Design the vacuum chamber's four walls. Datum: middle of the floor; x right, y rear, z up. Neighbours bear on planes x ±76, y ±72, z −8 and 120. Lid and floor: M5 at ±68/±64, seal 129 square. Tray tails stop at y 60. Front: 106x84 opening at z 47; the door plate needs a captive seal on 116x94; a rack with its underside at −1 slides out. Right (y/z): 14 mm ports −27.5/80.5, 17.5/35.5, each with four M4 at 45° on 38; G1/8 42/96, 42/64; hinge M5 −64/22, −64/72; earth M4 50/10. Left: 18 mm lamp tube −8/103, seal 24x2, M4 ±22 beside it; 12 mm pump port 42/11, M4 20/5, 20/24, 64/24; latch M4 −64/38, −64/62, 4 mm dowel −64/50. Rear (x/z): 14 mm port −37/93, four M4 at 45° on 38; M8x1 −21/56.55. Outside 1 bar, inside oxygen plasma, 70 °C. 60 yearly.

Many sealed faces must agree with each other, so I mill the walls from one block of 6061 and leave it bare and washed for the plasma. The room is 120 mm square with R12 corners and goes right through, so cutters enter from both ends.

Side walls are 16 mm, front and rear 12 mm. Vacuum alone stresses the rear wall to about 0.29 x 0.101 x 120² / 12² = 3 MPa. The threads need the metal: behind the M4 holes of the gauge port 2.9 mm is left, so they stay blind.

The door's ring lies in a dovetail groove, 3 mm wide at its mouth and 2.7 mm deep with 60° flanks, which holds it when the door opens. The cutter's 6.2 mm entry hole is on the air side.

The opening's sill stands 6 mm above the rack's underside. Behind a 3 mm land it slopes down inward at 35°, cut in a tilted setup, so the rack rides up and out.

The part in CadQuery (millimetres):

```python
"""Chamber body."""

import math
import cadquery as cq

SIDES = (-1, 1)
G18, G14, N_THREAD = 9.728, 13.157, 15.88  # ISO 228 G1/8 and G1/4; 5/8-24 of an N jack
PITCH = {2: 0.4, 2.5: 0.45, 3: 0.5, 4: 0.7, 5: 0.8, 6: 1, 8: 1.25, 10: 1.5, 20: 1, 30: 1.5, G18: 0.907, G14: 1.337, N_THREAD: 1.058}
CORE = {2: 1.6, 3: 2.5, 4: 3.3, 5: 4.2, 6: 5, 10: 8.5, 20: 19, 30: 28.5, G18: 8.8, G14: 11.8}
GROOVE = {1.5: (2, 1.15), 2: (2.7, 1.55), 2.5: (3.3, 1.95), 3: (3.9, 2.3), 3.5: (4.6, 2.65)}  # cord: width, squeezed height
PIN_SEAT = 3.98
PORT_DEPTH = 10  # full thread of a G1/8 port
PORT_Y, PORT_Z, PORT_OFFSET = 85, 165, 22.5  # the right wall's two 14 mm ports lie diagonally about this point, which is given, like CHAMBER, in the whole machine's frame
HOLDER_PORT, PLUG_PORT = (PORT_Y - PORT_OFFSET, PORT_Z + PORT_OFFSET), (PORT_Y + PORT_OFFSET, PORT_Z - PORT_OFFSET)
CHAMBER = cq.Vector(133, 90, 107)
ROOM, ROOM_R = 120, 12
BODY_W = 152
BODY_D = 144
SILL = 8
DOOR_Z = 154
MOUTH, MOUTH_R, MOUTH_Z = (106, 84), 5, DOOR_Z - CHAMBER.z
RAMP_ANGLE, RAMP_LAND, RAMP_CUT = 35, 3, (16, 18)  # the sill slopes down inward, so that the rack rides out over it; the cut's height and length
DOOR_RING = (116, 94, 10)
DOVETAIL = (3, 2.7, 60)
DOVETAIL_ENTRY = 6.2
PLATE_SCREWS = [(a * 68, b * 64) for a in SIDES for b in SIDES]
WALL_PORT = 14
PUMP_PORT_Y, PUMP_PORT_Z, PUMP_PORT_D = 42, 11, 12
GAUGE_X = -37
GAUGE_Z = 93
VACUUM_SWITCH_PORT, RELIEF_PORT = (42, 96), (42, 64)  # G1/8; y and z on the right wall
CHAMBER_EARTH = (50, 10)
WELL_D = 18
WELL_WALL = 1.5
GLAND_SCREW = 22
WELL_GAP = 0.2  # the lamp tube's glass flange stands so far off the wall, on its seal
WELL_PORT = WELL_D + 2 * WELL_WALL
RACK_Y = -8
LAMP_Y, LAMP_Z = RACK_Y, 103  # the lamp hangs over the middle of the trays
RACK_SLOT = (3.5, 1.5)
RACK_LEVELS = (24, 42, 60)
TRAY_Z = [RACK_LEVELS[k] - RACK_SLOT[1] / 2 for k in (0, 2)]
PROBE_X = -21
PROBE_D = 1
PROBE_RISE = 2.5
PROBE_PRESS = 0.3  # the thermocouple's end is drawn 0.3 higher than it sits, as it springs up against the upper tray
PROBE_Z = TRAY_Z[1] + PROBE_PRESS - PROBE_RISE - PROBE_D / 2  # the thermocouple enters here, and rises inside to bear under the upper tray
FITTING_SCREW_Y = 26
HINGE_SCREW_Z = 25
KEEPER_SCREW_Z = 12
LATCH_Z = 3
KEEPER_PIN_IN = 6
FLANGE_RING = 24
FLANGE_SCREWS = [(19 * math.cos(math.radians(a)), 19 * math.sin(math.radians(a))) for a in (45, 135, 225, 315)]
BLOCK_PORT_Z = 20
BLOCK_SCREWS = [(-22, 14), (22, 33), (-22, 33)]


def drill(body, face, points, d, depth):
    return body.copyWorkplane(face).pushPoints(points).hole(d, depth)


def tap(body, face, points, d, depth):
    """Blind threads; the core hole runs three pitches deeper."""
    body = drill(body, face, points, d, depth)
    return drill(body, face, points, CORE[d], depth + 3 * PITCH[d])


def ream(body, face, points, d, depth):
    """Blind seats; the drilled hole runs on under the reamer."""
    body = drill(body, face, points, d, depth)
    return drill(body, face, points, round(d - 0.2, 1), depth + 1)


def rounded(width, height, radius):
    return cq.Sketch().rect(width, height).vertices().fillet(radius)


def grown(size, by):
    return size[0] + 2 * by, size[1] + 2 * by, size[2] + by


def dovetail_groove(plane, line, mouth, depth, flank):
    """An undercut face groove that keeps its ring."""
    spread = depth / math.tan(math.radians(flank))
    outer, inner = [
        cq.Workplane(plane)
        .placeSketch(
            rounded(*grown(line, s * mouth / 2)),
            rounded(*grown(line, s * (mouth / 2 + spread))).moved(cq.Location((0, 0, depth))),
        )
        .loft(ruled=True)
        for s in (1, -1)
    ]
    # the cutter goes in on the air side
    entry = cq.Workplane(plane).pushPoints([(0, line[1] / 2 + spread)]).circle(DOVETAIL_ENTRY / 2).extrude(depth)
    return outer.cut(inner).union(entry)


def flange_seat(body, face, point, depth):
    """The bore and four threads under a port flange."""
    body = drill(body, face, [point], WALL_PORT, depth)
    return tap(body, face, [(point[0] + x, point[1] + y) for x, y in FLANGE_SCREWS], 4, 7)


side, end = BODY_W / 2, BODY_D / 2
screw_y = FITTING_SCREW_Y - CHAMBER.y

# The outer faces, each with its normal pointing out of the body
top = cq.Workplane("XY", origin=(0, 0, ROOM))
bottom = cq.Workplane(cq.Plane((0, 0, -SILL), (1, 0, 0), (0, 0, -1)))
right = cq.Workplane("YZ", origin=(side, 0, 0))  # points are (y, z)
left = cq.Workplane("ZY", origin=(-side, 0, 0))  # points are (z, y)
rear = cq.Workplane("ZX", origin=(0, end, 0))  # points are (z, x)

room = cq.Workplane("XY", origin=(0, 0, -SILL)).placeSketch(rounded(ROOM, ROOM, ROOM_R)).extrude(ROOM + SILL)
body = cq.Workplane("XY", origin=(0, 0, -SILL)).rect(BODY_W, BODY_D).extrude(ROOM + SILL).cut(room)
body = tap(body, bottom, PLATE_SCREWS, 5, 10)
body = tap(body, top, PLATE_SCREWS, 5, 10)

# Front: the mouth and the door's ring
door = cq.Plane((0, -end, MOUTH_Z), (-1, 0, 0), (0, 1, 0))
mouth = cq.Workplane(door).placeSketch(rounded(*MOUTH, MOUTH_R)).extrude(end - ROOM / 2 + 2)
slope = math.radians(RAMP_ANGLE)
ramp = (
    cq.Workplane(cq.Plane((0, RAMP_LAND - end, MOUTH_Z - MOUTH[1] / 2), (1, 0, 0), (0, math.cos(slope), -math.sin(slope))))
    .transformed(offset=(0, -RAMP_CUT[0] / 2, -MOUTH_R))
    .placeSketch(rounded(MOUTH[0], RAMP_CUT[0], MOUTH_R))
    .extrude(RAMP_CUT[1])
)
body = body.cut(mouth).cut(ramp).cut(dovetail_groove(door, DOOR_RING, *DOVETAIL))

# Right: holder ports, hinge bracket, earth stud, vacuum switch and relief valve
for y, z in (HOLDER_PORT, PLUG_PORT):
    body = flange_seat(body, right, (y - CHAMBER.y, z - CHAMBER.z), side - ROOM / 2)
body = tap(body, right, [(screw_y, MOUTH_Z + s * HINGE_SCREW_Z) for s in SIDES], 5, 10)
body = tap(body, right, [CHAMBER_EARTH], 4, 9)
body = drill(body, right, [VACUUM_SWITCH_PORT, RELIEF_PORT], G18, PORT_DEPTH)
body = drill(body, right, [VACUUM_SWITCH_PORT, RELIEF_PORT], CORE[G18], side - ROOM / 2)

# Left: lamp well, pumping port and keeper
body = drill(body, left, [(LAMP_Z, LAMP_Y)], WELL_PORT, side - ROOM / 2)
cord = 2
width, height = GROOVE[cord]
ring_groove = (
    cq.Workplane("YZ", origin=(-side, LAMP_Y, LAMP_Z))
    .circle((FLANGE_RING + cord + width) / 2)
    .circle((FLANGE_RING + cord - width) / 2)
    .extrude(height - WELL_GAP)
)
body = body.cut(ring_groove)
body = tap(body, left, [(LAMP_Z, LAMP_Y + s * GLAND_SCREW) for s in SIDES], 4, 7)
body = drill(body, left, [(PUMP_PORT_Z, PUMP_PORT_Y)], PUMP_PORT_D, side - ROOM / 2)
body = tap(body, left, [(PUMP_PORT_Z - BLOCK_PORT_Z + z, PUMP_PORT_Y + y) for y, z in BLOCK_SCREWS], 4, 8)
body = tap(body, left, [(MOUTH_Z + LATCH_Z + s * KEEPER_SCREW_Z, screw_y) for s in SIDES], 4, 9)
body = ream(body, left, [(MOUTH_Z + LATCH_Z, screw_y)], PIN_SEAT, KEEPER_PIN_IN)

# Rear: gauge and thermocouple (M8x1)
body = flange_seat(body, rear, (GAUGE_Z, GAUGE_X), end - ROOM / 2)
body = drill(body, rear, [(PROBE_Z, PROBE_X)], 8, end - ROOM / 2)

result = body
```
